Between a drone's camera and the right cheek of its metal cage we need something that stops rotor buzz, up to 700 Hz, and also lets the pilot set the tilt by hand and keeps it there.

The camera's side is at x −10 from the centreline. The cheek runs from x −10.9 to −13.6. Its opening is 10.5 mm round with a keyway 1.8 mm wide and 1 mm deep, 62° above the rearward horizontal.

Take the tilt axis as origin, y to the rear, z up. The opening's centre is at (−1.4, 1.1). The camera has an M2 thread on the axis and another 4.2 mm from it, which stands at 111° from +y when the camera is level and at 81° when it looks 30° up. Tilt must end at those two places. Both screws carry 4 mm washers, which come to rest at x −13.7.

In a 10 g bump this side takes 0.4 N. Quantity: 20,000 a year.

The load is tiny; softness and friction are what count. Silicone gives both and keeps its spring in heat and cold, and compression moulding suits such a small, thick piece.

A 14 mm flange, 0.85 mm thick, lies between camera and cheek and keeps the two apart. The body through the cheek is 10.75 mm across in a 10.5 mm opening and stays in by its own grip. A small key on its rim stops it turning with the camera.

The piece is 4.5 mm thick overall, while the washers are to stop 4 mm from the camera, at x −14. Each screw therefore squeezes it by 0.5 mm, and that friction holds the tilt.

The pivot hole is 2.1 mm. The second screw runs in a 2 mm wide slot, curved at 4.2 mm radius over 30°, and its ends are the tilt stops. There are two further 1.8 mm holes through the body.

The thickness comes from the cheek. At 30° up, the second screw's washer reaches 0.4 mm past the round opening's edge, and the cheek's draft brings its face to x −13.55 there. With a piece of 4.2 mm and the washers at the brief's x −13.7, the gap is only 0.15 mm; half a turn too far puts metal on metal and lets the buzz through. The further 0.3 mm makes the gap 0.45 mm, more than a whole turn of the screw.

The designer of the camera's screws is therefore asked to let the washers rest at x −14, 0.3 mm further out than the brief has them. An M2 screw 6 mm long, under a 0.3 mm washer, then still has 1.7 mm of thread in the camera.

CAD program (FreeCAD, mm):

```python
"""Right damper, drawn in the craft's frame: x from the centreline, and the brief's origin, the tilt axis, at PIVOT (y, z)."""

from math import asin, cos, degrees, radians, sin
import FreeCAD as App
import Part
from FreeCAD import Vector

M2 = 2
M2_CLEAR = 2.2
PIVOT, TILT, TILT_MAX = (-62.3, 20.3), 15, 30
CAMERA_W = 20
DAMPER_AT, DAMPER_D, DAMPER_FLANGE_D, DAMPER_KEY_ANGLE = (-63.7, 21.4), 10.5, 14, 62
DAMPER_OUT, SLOT_R, SLOT_ANGLE = 14.5, 4.2, 96  # squeezed by 0.5, the body holds the washers 0.45 off the cheek
DAMPER_GRIP = 0.25
SPARE_HOLES = ((-67.4, 21.3), (-65.6, 19))
X = Vector(1, 0, 0)


def damper_body(oversize=0):
    """The damper's body and key."""
    x, length = CAMERA_W / 2, DAMPER_OUT - CAMERA_W / 2
    body = Part.makeCylinder((DAMPER_D + oversize) / 2, length, Vector(x, *DAMPER_AT), X)
    key = Part.makeBox(length, 2.6, 1.8, Vector(x, DAMPER_D / 2 - 0.3 - 2.6 / 2, -1.8 / 2))
    key = key.makeFillet(0.6, [e for e in key.Edges if e.BoundBox.XLength > 1])
    key.rotate(Vector(0, 0, 0), X, DAMPER_KEY_ANGLE)
    key.translate(Vector(0, *DAMPER_AT))
    return body.fuse(key).removeSplitter()


def slot_spot(tilt, r=SLOT_R):
    """Where the camera's second screw stands at that tilt."""
    a = radians(SLOT_ANGLE + TILT - tilt)
    return Vector(0, PIVOT[0] + r * cos(a), PIVOT[1] + r * sin(a))


def slot():
    """The arc that the second screw sweeps, with round ends."""
    outer, inner = SLOT_R + M2 / 2, SLOT_R - M2 / 2
    end = degrees(2 * asin(M2 / 4 / SLOT_R))  # the tilt from an end's centre to its rim
    arcs = [
        Part.Arc(*[slot_spot(t, outer) for t in (0, TILT, TILT_MAX)]),
        Part.Arc(slot_spot(TILT_MAX, outer), slot_spot(TILT_MAX + end), slot_spot(TILT_MAX, inner)),
        Part.Arc(*[slot_spot(t, inner) for t in (TILT_MAX, TILT, 0)]),
        Part.Arc(slot_spot(0, inner), slot_spot(-end), slot_spot(0, outer)),
    ]
    wire = Part.Wire([arc.toShape() for arc in arcs])
    return Part.Face(wire).extrude(X * (DAMPER_OUT + 1))


side = -1

flange = Part.makeCylinder(DAMPER_FLANGE_D / 2, 0.85, Vector(CAMERA_W / 2, *DAMPER_AT), X)
part = flange.fuse(damper_body(DAMPER_GRIP)).removeSplitter()

part = part.cut(Part.makeCylinder(M2 / 2 + 0.05, DAMPER_OUT + 1, Vector(0, *PIVOT), X))
for spot in SPARE_HOLES:
    part = part.cut(Part.makeCylinder(M2_CLEAR / 2 - 0.2, DAMPER_OUT + 1, Vector(0, *spot), X))
part = part.cut(slot()).removeSplitter()

if side < 0:
    part = part.mirror(Vector(0, 0, 0), X)

result = part
Part.show(result)
```
